A camera aircraft needs a floor for its electronics, glued onto the bottom of a foam bay that is 70.6 mm wide there. Measured forward from the bay's rear wall, the flight controller's four M3 dampers stand on a 30.5 mm square centred at 67 mm and 10 mm right of the centreline, a strap 20 mm wide and 1.2 thick must come up through the floor at 99 mm, and the camera's cradle begins at 108 mm. In a 20 g landing a 300 g camera may pull on this end of the strap with 30 N; a receiver and a current sensor are taped beside the board, there are 4 mm of free depth below for screw heads, and 4,000 floors are used a year.

Foam can't hold screws or a strap, so a stiff sheet must spread their loads into it. Birch plywood, 3 mm thick, is light, glues well to foam and is cut by laser with all its holes in one pass, with no tool to pay for.

The outline is 103 × 70 mm, which leaves 0.3 mm at each side of the bay and stops short of the camera's cradle. Four holes of 3.4 mm take the dampers' screws from below. Between them a window of 20 × 20 mm saves weight where nothing stands.

The strap's slot is 3 mm wide and 23 mm long. It leaves a strip 5.5 mm wide in front, which the strap pulls upward: 30 N × 23 mm / 8 over 8.25 mm³ is about 10 MPa. Three-ply birch bears some 60 MPa along its face grain, but only about 10 MPa across it, so the sheet must be cut with its face grain along the slot, across the bay; the strip then holds with ample margin.

CAD program (CadQuery, mm):

```python
"""Board tray. X runs aft, with the bay's rear wall at x = 508; Y runs to the right from the centreline, and the underside is z = 0."""

import cadquery as cq

BAY = (150, 508, 36)
TRAY_THICK = 3
BOARD_TRAY = (402, 505)
STRAP_WIDE = 20
STRAP_SLOT = 3
CAMERA_SLOTS = (335, 409)  # x of the slots for the camera's strap: the first is in another floor ahead of the camera, the second in this one
BOARD_X = 441
BOARD_Y = 10
BOARD_HOLES = 30.5
SIDES = (1, -1)
BOARD_SCREWS = [(x * BOARD_HOLES / 2, y * BOARD_HOLES / 2) for x in SIDES for y in SIDES]

x0, x1 = BOARD_TRAY
tray = (
    cq.Workplane("XY", origin=((x0 + x1) / 2, 0, 0))
    .rect(x1 - x0, 2 * BAY[2] - 2)
    .extrude(TRAY_THICK)
    .edges("|Z")
    .fillet(6)
)

board = cq.Workplane("XY", origin=(BOARD_X, BOARD_Y, 0))
window = board.rect(20, 20).extrude(TRAY_THICK).edges("|Z").fillet(5)  # for lightness
screws = board.pushPoints(BOARD_SCREWS).circle(1.7).extrude(TRAY_THICK)
strap_slot = (
    cq.Workplane("XY", origin=(CAMERA_SLOTS[1], 0, 0))
    .slot2D(STRAP_WIDE + STRAP_SLOT, STRAP_SLOT, 90)
    .extrude(TRAY_THICK)
)

result = tray.cut(window).cut(screws).cut(strap_slot)
```
